- Holds the spring cap down on a pneumatic cylinder.
- Datum: the housing's upper end, 64 mm square, and the cylinder's axis.
- Cap: 56 mm outside, with a rim 60 mm wide and 3 mm high at its foot. The rim starts at the datum and pushes up.
- Four tie rods at ±26.5, ±26.5 mm, with M4 threads, end 0.5 mm below the datum.
- Load: up to 1,485 N from the cap, when the air is at 7 bar.
- Heat: at 200 °C the housing grows 0.13 mm more than the rods, and the joint must neither loosen nor overload.
- Room: 80 mm square. Nothing should stand proud of the upper face round the cap.
- 500 a year.

The cap fills most of this plate, so what is left beside it has to be stiff. The plate is 65 mm square and 10 mm thick, with a 56.2 mm hole and, from below, a recess of 60.2 by 3 mm for the rim. At the middle of each side the shelf over the rim is only 4.4 mm wide and 7 mm thick. With a quarter of 1,485 N spread over the 53 mm between screws, it bends with about 70 MPa. That suits 304, milled from plate.

The screw seats are counterbored 8.5 mm wide and 5.3 mm deep. That hides an M4 head together with a conical washer 1.1 mm high when fitted. The washer has 0.3 mm left before it is flat, so it takes up the 0.13 mm of growth and still holds the joint when cold.

CAD program (build123d, mm):

```python
"""Top plate."""

from build123d import *

CLEARANCE = {2: 2.4, 3: 3.4, 4: 4.5, 5: 5.5}
PLATE_W = 65
PLATE_CORNER = 4
TOP_T = 10
HEAD_D = 8.5
HEAD_H = 5.3
TIE_AT = 26.5
TIES = [(x, y) for x in (-TIE_AT, TIE_AT) for y in (-TIE_AT, TIE_AT)]
CAP_D = 56
CAP_RIM_D = 60
CAP_RIM_H = 3
CAP_PLAY = 0.2
ON = (Align.CENTER, Align.CENTER, Align.MIN)
CUT = Mode.SUBTRACT


def plate_outline():
    with BuildSketch() as s:
        Rectangle(PLATE_W, PLATE_W)
        chamfer(s.vertices(), PLATE_CORNER)
    return s.sketch


with BuildPart() as p:
    extrude(plate_outline(), TOP_T)
    Hole((CAP_D + CAP_PLAY) / 2)
    Cylinder((CAP_RIM_D + CAP_PLAY) / 2, CAP_RIM_H, align=ON, mode=CUT)
    with Locations((0, 0, TOP_T)), Locations(*TIES):
        CounterBoreHole(CLEARANCE[4] / 2, HEAD_D / 2, HEAD_H)

result = p.part
```
